Two planetary stages stand one behind the other in a tightening spindle. One design of toothed housing should serve both, so 2,000 are needed a year. Datum: rear face; angles run from +x toward +y.

- Joint faces 28.5 mm apart.
- First stage: three planets, 28 teeth, 12.3 mm orbit radius, at 4 to 14 mm. Second stage: four planets, 25 teeth, 13.2 mm orbit, at 2.25 to 26.25 mm. Module 0.6, 20°, straight.
- Worst reaction: 118 N m, 1,420 N at each planet.
- Neighbours centre at both ends on 43 mm spigots, up to 1.8 mm long.
- Three M6 screws pass on 26 mm radius at 45°, 135° and 270°.
- A 4 mm dowel clocks each joint, on 27.5 mm radius at 70°.
- The next spindle's axis is 51 mm away sideways. A cable cover's two feet lie 32.35 mm above the axis, 6.5 to 8 mm to each side.
- Grease inside, oil mist outside.

Both stages give the same tooth count: 2 × 12.3/0.6 + 28 = 69, and 2 × 13.2/0.6 + 25 = 69. One broach therefore cuts both.

I bore the blank from thick 42CrMo4 tube, mill its outline half from each side, broach it, harden the teeth by induction and grind the pilots. The pilot bores are 43 mm, just over the 42.9 mm tooth roots, so the broach passes straight through. They are 2 mm deep, which leaves 24.5 mm of teeth for the 24 mm planets.

A round housing with screws at 26 mm radius would be too wide. The section is a teardrop: flats 50 mm apart, a round roof at 33 mm and a wedge below, with metal where the screws run. The side wall is 3.5 mm. The thinnest place is 1.3 mm, between a screw hole and the pilot bore. The dowel is pressed into the rear face, while the front face has a 4.1 mm hole, so the pilot alone centres the joint.

The model, in build123d:

```python
"""Ring gear."""

import math
from typing import NamedTuple
from build123d import *

TIGHT = 0.03  # reamed seats of pins
LEAD = 0.5  # spare depth under the dowel's free hole
EDGE = 0.3  # broken edges, and lead-in of the pilot bores and dowel holes
CLEARANCE = {2: 2.2, 2.5: 2.9, 3: 3.4, 4: 4.5, 6: 6.4, 8: 8.4}
TAP_DRILL = {2: 1.6, 2.5: 2.05, 3: 2.5, 4: 3.3, 5: 4.2, 6: 5, 8: 6.8}
GEAR_L = 28.5
BODY_D, ROOF_R, TIP_R, CORNER_R = 50, 33, 6.5, 2
TIP_Y = -(BODY_D / 2 - TIP_R) * math.sqrt(2)
BLANK_D = 67  # turned before the outline is milled
BOLT_R, BOLT_ANGLES = 26, (45, 135, 270)
DOWEL_D, DOWEL_FREE_D, DOWEL_R, DOWEL_ANGLE = 4, 4.1, 27.5, 70  # the pilot centres each joint and one dowel clocks it
DOWEL_PRESS_L = 6
PLATE_DOWEL_L = 6
REAM_SPARE = 0.7
DRILL_SPARE = 1.5
GEAR_PILOT_D = 43
GEAR_PILOT_L = 2
MODULE = 0.6
PRESSURE_ANGLE = 20
BACKLASH = 0.04
RING_TEETH = 69
CARRIER_PHASE = 90


class Teeth(NamedTuple):
    """Involute teeth, the first on +x. An inner gear or spline is given by the broach that cuts it."""

    count: int
    shift: float
    root_d: float
    tip_d: float
    thinner: float


RING = Teeth(RING_TEETH, 0, MODULE * (RING_TEETH - 2), MODULE * (RING_TEETH + 2.5), -BACKLASH)


def polar(radius, degrees):
    return radius * math.cos(math.radians(degrees)), radius * math.sin(math.radians(degrees))


def flank(teeth, steps=2):
    """Radius and half angle of a tooth, from its root to its tip."""
    alpha = math.radians(PRESSURE_ANGLE)
    pitch_r = MODULE * teeth.count / 2
    base_r = pitch_r * math.cos(alpha)
    thick = MODULE * (math.pi / 2 + 2 * teeth.shift * math.tan(alpha)) - teeth.thinner
    first = max(base_r, teeth.root_d / 2)
    points = []
    for k in range(steps + 1):
        r = first + (teeth.tip_d / 2 - first) * k / steps
        roll = math.acos(base_r / r)
        points.append((r, math.degrees(thick / 2 / pitch_r + math.tan(alpha) - alpha - math.tan(roll) + roll)))
    return [(teeth.root_d / 2, points[0][1])] * (first > teeth.root_d / 2) + points


def toothed(teeth, turn=0, z=0):
    side, step = flank(teeth), 360 / teeth.count
    with BuildSketch(Plane.XY.offset(z)) as wheel:
        with BuildLine():
            for k in range(teeth.count):
                mid = turn + k * step
                for way in (-1, 1):
                    points = [polar(r, mid + way * half) for r, half in side]
                    if len(points) > 3:
                        Line(*points[:2])
                    ThreePointArc(*points[-3:])
                (root, foot), (tip, land) = side[0], side[-1]
                Line(polar(tip, mid - land), polar(tip, mid + land))
                ThreePointArc(polar(root, mid + foot), polar(root, mid + step / 2), polar(root, mid + step - foot))
        make_face()
    return wheel.sketch


class Turning(NamedTuple):
    """A half section, rear to front. Corners are (diameter, station) or (diameter, station, chamfer); grooves and recesses (diameter, from, to)."""

    outside: list
    inside: list = []
    grooves: list = []
    recesses: list = []

    @property
    def start(self):
        return self.outside[0][1]

    @property
    def end(self):
        return self.outside[-1][1]

    def contour(self, corners):
        """Radius and z of a run of corners, with its chamfers cut."""
        outer = corners is self.outside
        run = [(c[0] / 2, c[1] - self.start) for c in corners]
        run = [(0 if outer else 99, run[0][1]), *run, (0 if outer else 99, run[-1][1])]
        points = []
        for before, here, after, corner in zip(run, run[1:], run[2:], corners):
            for other in (before, after) if len(corner) > 2 else ():
                part = corner[2] / math.dist(here, other)
                points.append((here[0] + (other[0] - here[0]) * part, here[1] + (other[1] - here[1]) * part))
            points += [here] * (len(corner) == 2)
        return points


def half_section(turning):
    outside, inside = turning.contour(turning.outside), turning.contour(turning.inside) if turning.inside else []
    length = turning.end - turning.start
    front = [] if inside and inside[-1][1] == length else [(0, length)]
    rear = [] if inside and inside[0][1] == 0 else [(0, 0)]
    with BuildSketch(Plane.XZ) as section:
        with BuildLine():
            Polyline(*outside, *front, *inside[::-1], *rear, close=True)
        make_face()
        for d, a, b in turning.grooves:
            with Locations((d / 2, a - turning.start)):
                Rectangle(BLANK_D, b - a, align=(Align.MIN, Align.MIN), mode=Mode.SUBTRACT)
        for d, a, b in turning.recesses:
            with Locations((0, a - turning.start)):
                Rectangle(d / 2, b - a, align=(Align.MIN, Align.MIN), mode=Mode.SUBTRACT)
    return section.sketch


def point_of(d, angle=140):
    """The length of a drill's point."""
    return d / 2 / math.tan(math.radians(angle / 2))


RING_GEAR = Turning(
    [(BLANK_D, 0), (BLANK_D, GEAR_L)],
    [(GEAR_PILOT_D, 0, EDGE), (GEAR_PILOT_D, GEAR_PILOT_L), (RING.root_d, GEAR_PILOT_L),
     (RING.root_d, GEAR_L - GEAR_PILOT_L), (GEAR_PILOT_D, GEAR_L - GEAR_PILOT_L), (GEAR_PILOT_D, GEAR_L, EDGE)],
)
BOLTS = [polar(BOLT_R, a) for a in BOLT_ANGLES]
DOWEL = polar(DOWEL_R, DOWEL_ANGLE)


def teardrop(inset=0.0, z=0.0):
    """The body's section: a round roof, two flats, and a right-angled wedge tangent to the circle of BODY_D."""
    r, roof, tip = BODY_D / 2 - inset, ROOF_R - inset, TIP_R - inset
    eaves = math.sqrt(roof**2 - r**2)
    tip_x, tip_drop = polar(tip, -45)
    with BuildSketch(Plane.XY.offset(z)) as outline:
        with BuildLine():
            ThreePointArc((r, eaves), (0, roof), (-r, eaves))
            for side in (1, -1):
                Line((side * r, eaves), (side * r, 0))
                ThreePointArc(*[(side * x, y) for x, y in (polar(r, 0), polar(r, -20), polar(r, -45))])
                Line((side * polar(r, -45)[0], polar(r, -45)[1]), (side * tip_x, TIP_Y + tip_drop))
            ThreePointArc((tip_x, TIP_Y + tip_drop), (0, TIP_Y - tip), (-tip_x, TIP_Y + tip_drop))
        make_face()
        fillet(outline.vertices().filter_by(lambda v: abs(v.Y - eaves) < 0.01), CORNER_R - inset * 0.5)
    return outline.sketch


def teardrop_block(start, end, inset=0.0):
    """A length of the section with its edges broken."""
    with BuildPart() as block:
        extrude(teardrop(inset, start), end - start, dir=(0, 0, 1))
        ends = block.edges().group_by(Axis.Z)
        chamfer(ends[0] + ends[-1], EDGE)
    return block.part


def beyond_teardrop(start, end, inset=0.0):
    """What the mill takes off a turned blank between two heights."""
    with BuildPart() as waste:
        with Locations((0, 0, (start + end) / 2)):
            Cylinder(BLANK_D, end - start)
        add(teardrop_block(start, end, inset), mode=Mode.SUBTRACT)
    return waste.part


def blind_hole(d, depth, drill=None, spare=DRILL_SPARE):
    """A tapped or reamed hole down from z = 0, with the drill's run-out under it."""
    drill = drill or TAP_DRILL[d]
    with BuildPart() as hole:
        with BuildSketch(Plane.XZ):
            Polygon((0, 0), (0, -depth - spare - point_of(drill)), (drill / 2, -depth - spare), (drill / 2, -depth), (d / 2, -depth), (d / 2, 0), align=None)
        revolve(axis=Axis.Z)
    return hole.part


def reaming_drill(d):
    return round(d - 0.2, 1)


def reamed_hole(d, depth):
    return blind_hole(d, depth, reaming_drill(d), REAM_SPARE)


def with_lead_in(hole, d):
    with BuildPart() as chamfered:
        add(hole)
        Cone(d / 2, d / 2 + EDGE, EDGE, align=(Align.CENTER, Align.CENTER, Align.MAX))
    return chamfered.part


def dowel_seat():
    """The dowel is pressed down to its floor."""
    return with_lead_in(reamed_hole(DOWEL_D - TIGHT, DOWEL_PRESS_L), DOWEL_D - TIGHT)


def dowel_hole(length):
    """It takes so much of a dowel with play."""
    return with_lead_in(blind_hole(DOWEL_FREE_D, length, DOWEL_FREE_D, LEAD), DOWEL_FREE_D)


def from_below(z=0.0):
    return Plane((0, 0, z), x_dir=(1, 0, 0), z_dir=(0, 0, -1))


def flipped(places):
    return [(x, -y) for x, y in places]


with BuildPart() as ring:
    revolve(half_section(RING_GEAR), Axis.Z)
    add(beyond_teardrop(0, GEAR_L), mode=Mode.SUBTRACT)
    with Locations(*BOLTS):
        Hole(CLEARANCE[6] / 2)
    with Locations((*DOWEL, GEAR_L)):
        add(dowel_hole(PLATE_DOWEL_L), mode=Mode.SUBTRACT)
    with Locations(from_below()), Locations(*flipped([DOWEL])):
        add(dowel_seat(), mode=Mode.SUBTRACT)
    extrude(toothed(RING, CARRIER_PHASE), GEAR_L, dir=(0, 0, 1), mode=Mode.SUBTRACT)

result = ring.part
```
